- A ball screw pulls a scissor lift up, and its bearing housing is dragged along the base plate with 40 kN. This part stops the housing and hands the force to two ribs.
- Datum: the base plate's top and the screw's centre plane.
- Housing: 130 mm wide, with a flat end face square to the screw.
- Ribs: one on each side, inner faces at ±92 mm, welded to the base.
- Clamp holes in the base: two of 9 mm, right through, at ±60 mm and 30 mm from the contact face, on the side where the bearing's flange stands out. The block's holes lie in line with them.
- The bearing's flange stands out over this part, with its lower edge 25 mm above the base.
- The contact face must be true to the housing's seat on the base, which is milled after welding.
- One a vehicle, 30 a year.

Height is scarce under the bearing's flange, so the block is 20 mm high and clears it by 5 mm. Over the housing's 130 mm the pressure is 40 kN / 2,600 mm² = 15 MPa.

Strength has to come from depth along the screw. Between the ribs the block acts as a beam 184 mm long. Each rib takes 20 kN, and the middle sees 1.19 kN m. At 44 mm deep that is 184 MPa, even if the weld to the base took nothing. At 30 mm deep it would be close to 400 MPa, above the yield of S355.

The piece is cut from plate by laser and welded to base and ribs. Its face is then milled in the same holding as the housing's seat. Two 9 mm holes take the clamps for that job.

The part in CadQuery (millimetres):

```python
"""Thrust block. The base plate's top lies at z = 58, the screw's centre plane at x = 0 and the contact face at y = -170."""

import cadquery as cq

LIFT_BASE_Z = 58
CENTRE_DRIVE_Y = -170
RIB_X = 92
RIB_T = 20
THRUST_BLOCK_L = 44

THRUST_CLAMPS = [(x, CENTRE_DRIVE_Y - THRUST_BLOCK_L + 14) for x in (-60, 60)]

# the housing bears on its milled face
shoulder = (
    cq.Workplane("XY", origin=(0, CENTRE_DRIVE_Y - THRUST_BLOCK_L / 2, LIFT_BASE_Z))
    .rect(2 * RIB_X, THRUST_BLOCK_L)
    .extrude(RIB_T)
)

# to clamp it on the mill
shoulder = shoulder.cut(
    cq.Workplane("XY", origin=(0, 0, LIFT_BASE_Z))
    .pushPoints(THRUST_CLAMPS)
    .circle(9 / 2)
    .extrude(RIB_T)
)

result = shoulder
```
